- Body of the 64-way male connector at the back edge of a plug-in card.
- Datum: the line through its two fixing screws, at the board's top face; "back" is towards the socket.
- Fixing: two M2.5 screws from below, 88.9 mm apart.
- Contacts: 0.6 mm square pins in two rows of 32, pitch 2.54 mm, 2.76 and 7.84 mm above the board. Tips end 8.7 mm back; tails turn down 2.54 and 7.62 mm in front of the datum.
- The socket's nose, 85.0 x 8.6 mm, must enter 6 mm over the pins, which need protection from knocks.
- A coding strip stands on this body at both screws, 6.0 mm above the board. Between them its underside is at 10.7 mm.
- Mating and parting force: up to 60 N, about 1 N a contact.
- It goes through wave soldering.
- 200 a year for this card; a standard type with many other buyers.

Sixty-four square channels in one body call for moulding, and a standard type spreads the mould over many buyers. Glass-filled PBT stays stiff over the 94 mm length and stands up to soldering.

The pins run straight through a solid block from 1.5 mm in front of the datum to 3.5 mm behind it, so each has 5 mm of support. Behind the block a shroud surrounds them. It measures 85.2 x 8.8 mm inside, 0.1 mm clear of the socket's nose on each side, with 0.9 mm walls and 6.5 mm depth. It ends 10 mm back, 1.3 mm beyond the tips, so a knock meets plastic first.

An ear at each end is 5 mm wide and 6 mm high, with a 2.8 mm hole. Its top is the coding strip's seat, and one screw clamps strip, ear and board together. The body between the ears is 10.6 mm high, just under the strip.

The part in FreeCAD (millimetres):

```python
"""Plug."""

import FreeCAD as App
import Part
from FreeCAD import Vector

GRID = 2.54
M25_HOLE = 2.8
FIX_Y = 44.45
PLUG_L, EAR_W, EAR_H, EAR_BACK = 94, 5, 6, 4.2
SHROUD_L, SHROUD_H, SHROUD_FRONT, SHROUD_BACK, SHROUD_WALL, SHROUD_DEPTH = 87, 10.6, -1.5, 10, 0.9, 6.5
CONTACT_W = 0.6
CONTACT_YS = [(15.5 - k) * GRID for k in range(32)]
ROWS = {"a": SHROUD_H / 2 - GRID, "c": SHROUD_H / 2 + GRID}  # tip's z

body_l = PLUG_L - 2 * EAR_W
body = Part.makeBox(EAR_BACK - SHROUD_FRONT, body_l, SHROUD_H, Vector(SHROUD_FRONT, -body_l / 2, 0))
ears = [
    Part.makeBox(GRID + EAR_BACK, EAR_W, EAR_H, Vector(-GRID, y, 0))
    for y in (-PLUG_L / 2, PLUG_L / 2 - EAR_W)
]
shroud = Part.makeBox(
    SHROUD_DEPTH + 0.4, SHROUD_L, SHROUD_H,
    Vector(SHROUD_BACK - SHROUD_DEPTH - 0.4, -SHROUD_L / 2, 0),
)
plug = body.multiFuse(ears + [shroud]).removeSplitter()

cavity = Part.makeBox(
    SHROUD_DEPTH, SHROUD_L - 2 * SHROUD_WALL, SHROUD_H - 2 * SHROUD_WALL,
    Vector(SHROUD_BACK - SHROUD_DEPTH, -SHROUD_L / 2 + SHROUD_WALL, SHROUD_WALL),
)
plug = plug.cut(cavity)

contacts = [
    Part.makeBox(
        SHROUD_BACK, CONTACT_W, CONTACT_W,
        Vector(SHROUD_FRONT, y - CONTACT_W / 2, z - CONTACT_W / 2),
    )
    for y in CONTACT_YS
    for z in ROWS.values()
]
plug = plug.cut(contacts)

holes = [Part.makeCylinder(M25_HOLE / 2, EAR_H + 2, Vector(0, y, -1)) for y in (-FIX_Y, FIX_Y)]
plug = plug.cut(holes)

result = plug.removeSplitter()
Part.show(result)
```
